We need a hand knob for the jack that sets the beaker's height in a bench sonicator. It takes 50 turns from bottom to top, at up to 0.4 N m, often with wet gloves. Design for a careless 1 N m.

It goes on the front end of a 9 mm steel stem, which is the datum. A 2 mm roll pin, 18 mm long, crosses the stem 7 mm behind that end, through a 2 mm hole in the metal. A printed disc, 26 mm across and 0.5 mm thick, is stuck on the knob's front.

When the jack is down, the chamber floor is 24.6 mm below the stem's axis. The back of the door frame is 30 mm ahead of the stem's end, and fingers must fit in between.

The knob gets splashed with samples and wiped with ethanol. Plan on 1,500 a year.

Diameter is what makes 50 turns bearable, and the floor limits it. At 36 mm the knob clears the floor by 6.6 mm, and 0.4 N m takes 0.4 / 0.036 = 11 N each from finger and thumb. Seven hollows, about 2.5 mm deep, give wet gloves a hold.

The grip is 14 mm thick and lies wholly ahead of the stem, which leaves 16 mm to the door frame for fingers. Behind it a 14 mm hub holds the stem.

I compression-mould it in phenolic, which is stiff and stands ethanol. Grip, hub and bore all taper so that it leaves the mould. The pin hole is drilled afterwards, at 2.5 mm. A 2 mm roll pin is 2.3 to 2.4 mm across until it is driven in, so a 2.05 mm hole would be up to 0.35 mm too tight, and the pin would wedge the brittle hub apart. At 2.5 mm the hub's hole clears the pin, which grips only the stem. At 1 N m the pin loads each hub wall with about 73 N, or 73 / (2 × 4.4) = 8 MPa.

A 0.5 mm recess sets the printed disc flush.

The part in build123d (millimetres):

```python
"""Knob. z = 0 is the back of the hub and z points to the front; the stem's front end is at z = 14."""

from build123d import *

DRAFT = 1  # the moulded sides lean in
FILM = 0.5
STEM_D, STEM_L, STEM_IN, CROSS_PIN, CROSS_PIN_Z = 9, 48, 14, 2, 41
KNOB_D, KNOB_T, HUB_D, HUB_L, LOBES, KNOB_CAP = 36, 14, 18, 14, 7, 26
KNOB_PIN_Z, KNOB_PIN_HOLE = CROSS_PIN_Z - STEM_L + STEM_IN, 2.5  # clears the roll pin, which grips only the stem
CUT = Mode.SUBTRACT
FRONT = (90, 0, 0)


def barrel(d, z0, z1, mode=Mode.ADD, at=((0, 0),)):
    with Locations(*[(x, y, (z0 + z1) / 2) for x, y in at]):
        Cylinder(d / 2, z1 - z0, mode=mode)


def cone(d0, d1, z0, z1, mode=Mode.ADD, at=((0, 0),)):
    with Locations(*[(x, y, (z0 + z1) / 2) for x, y in at]):
        Cone(d0 / 2, d1 / 2, z1 - z0, mode=mode)


def cross_hole(z, d=CROSS_PIN):
    with Locations((0, 0, z)):
        Cylinder(d / 2, KNOB_D, rotation=FRONT, mode=CUT)


def knob_moulding():
    top = HUB_L + KNOB_T
    with BuildPart() as p:
        with BuildSketch(Plane.XY.offset(HUB_L)) as s:
            Circle(KNOB_D / 2)
            with PolarLocations(KNOB_D / 2 + 3, LOBES):
                Circle(5.5, mode=CUT)
            fillet(s.vertices(), 2)
        extrude(amount=KNOB_T, taper=DRAFT)
        fillet(p.edges().group_by(Axis.Z)[-1], 1)
        cone(HUB_D, HUB_D + 1, 0, HUB_L)
        cone(STEM_D + 0.4, STEM_D + 0.1, 0, STEM_IN, CUT)
        barrel(KNOB_CAP + 0.4, top - FILM, top, CUT)
    return p.part


with BuildPart() as p:
    add(knob_moulding())
    cross_hole(KNOB_PIN_Z, KNOB_PIN_HOLE)

result = p.part
```
